This piece closes each short end of a palletizing cell's welded floor base; 400 are needed a year. Measured from the floor and the plate's middle, it meets a deck 750 mm wide with its underside at 140 mm, side plates 6 mm thick with outer faces at ±375 mm, and two anchor blocks on its outer face, each 100 mm wide, centred at ±277 mm and reaching from 10 to 127 mm; it must stay clear of the floor. Each floor anchor can pull with 1 kN, 93 mm outside the outer face, and one end of the base also takes an M32 cable gland at 81 mm height and labels on 5 mm holes at ±20 mm, at heights of 41, 109 and 133 mm.

The anchors' pull decides the thickness. It acts 98 mm from the middle of a 10 mm plate, and just under the deck it bends a strip about as wide as the block: 1000 x 98 / (100 x 10² / 6) = 59 MPa. S235 bears that easily and welds to deck, sides and blocks without preparation.

The plate is a plain rectangle of 750 x 135 mm, cut flat by laser. It covers the ends of both side plates, so all its welds are straight. Its lower edge stays 5 mm off the floor.

The gland's hole is 32.5 mm, and six 5 mm holes take the labels. Both ends of the base use the same plate, which saves a second part number. The price is unused holes at the end without the mains inlet.

The model, in CadQuery:

```python
"""Base end, lying flat: x runs from the plate's middle, y is the height above the floor, and the outer face is at z = END_T."""

import cadquery as cq

BASE_W = 750
DECK_Z = 150
DECK_T = 10
BASE_CLEAR = 5
END_T = 10
WEB_H = DECK_Z - DECK_T - BASE_CLEAR
INLET_Z, INLET_D, LABEL_HOLES = 81, 32.5, [(y, z) for y in (-20, 20) for z in (41, 109, 133)]

end = cq.Workplane("XY").moveTo(0, BASE_CLEAR + WEB_H / 2).rect(BASE_W, WEB_H).extrude(END_T)
end = end.cut(cq.Workplane("XY").moveTo(0, INLET_Z).circle(INLET_D / 2).extrude(END_T))
end = end.cut(cq.Workplane("XY").pushPoints(LABEL_HOLES).circle(5 / 2).extrude(END_T))

result = end
```
